- Lower end of a vacuum screw-pick-up nozzle: it guides a sliding tube and stops it from being pushed out.
- Datum: the downward shoulder of the nozzle body, 20 mm in diameter. Below it the body has a relief 12.4 mm across and 2 mm long, then an M14 × 1 male thread, and ends 7.5 mm down, with a 9 mm bore.
- The tube is of stainless steel, 5.96 mm outside. A collar on it, 8.9 mm across and 4 mm long, must come to rest with its underside 10 mm below the datum.
- A spring presses the collar down with 3 N at rest and 7 N when the tube is fully in. The tube slides at every screw, by up to 14 mm.
- Air leaking past the tube weakens the vacuum of 0.6 bar.
- It comes off by hand when the screw size changes.
- 200 a year.

The tube slides here at every screw, so I choose free-cutting brass C360, on which stainless steel runs well. A nickel plating keeps the outside from tarnishing. The bore is plugged while the sleeve is plated: 0.01 mm of nickel on the wall of the guide hole would take 0.02 mm of the tube's play, and nickel tends to gall on stainless steel. Every face is round, and the sleeve is turned from bar in one setting, which keeps thread and guide hole in line.

The floor lies 10 mm under the body's shoulder, where the collar must rest. It is 2 mm thick and has a 6 mm hole. Against the 5.96 mm tube that leaves 0.04 mm, enough to slide and little enough to hold the vacuum.

The M14 × 1 thread is 8 mm deep, longer than the body's 7.5 mm end, so the sleeve seats on the shoulder and not on the thread. Below the thread the bore narrows to 13 mm, still clear of the 8.9 mm collar.

The outside is 20 mm, flush with the body and large enough to grip with the fingers. A 0.5 mm chamfer breaks the lower edge. The whole sleeve is 12 mm long.

The part in build123d (millimetres):

```python
"""Nozzle sleeve. z points up, and the shoulder of the nozzle body, the datum, lies at z = -17."""

from build123d import *

NOZZLE_D = 20
NOZZLE_THREAD = 14
NOZZLE_Z = (-24.5, -17, -10)
SLEEVE_Z = (-29, -27)
TUBE_D = 6


def turned(profile):
    """A body of revolution about z from (diameter, z) points."""
    with BuildSketch(Plane.XZ) as half:
        Polygon(*[(d / 2, z) for d, z in profile], align=None)
    revolve(half.sketch, Axis.Z)


low, floor = SLEEVE_Z
with BuildPart() as sleeve:
    turned([(TUBE_D, low), (NOZZLE_D - 1, low), (NOZZLE_D, low + 0.5), (NOZZLE_D, NOZZLE_Z[1]), (NOZZLE_THREAD, NOZZLE_Z[1]),
            (NOZZLE_THREAD, floor + 1.7), (NOZZLE_THREAD - 1, floor + 1.7), (NOZZLE_THREAD - 1, floor), (TUBE_D, floor)])

result = sleeve.part
```
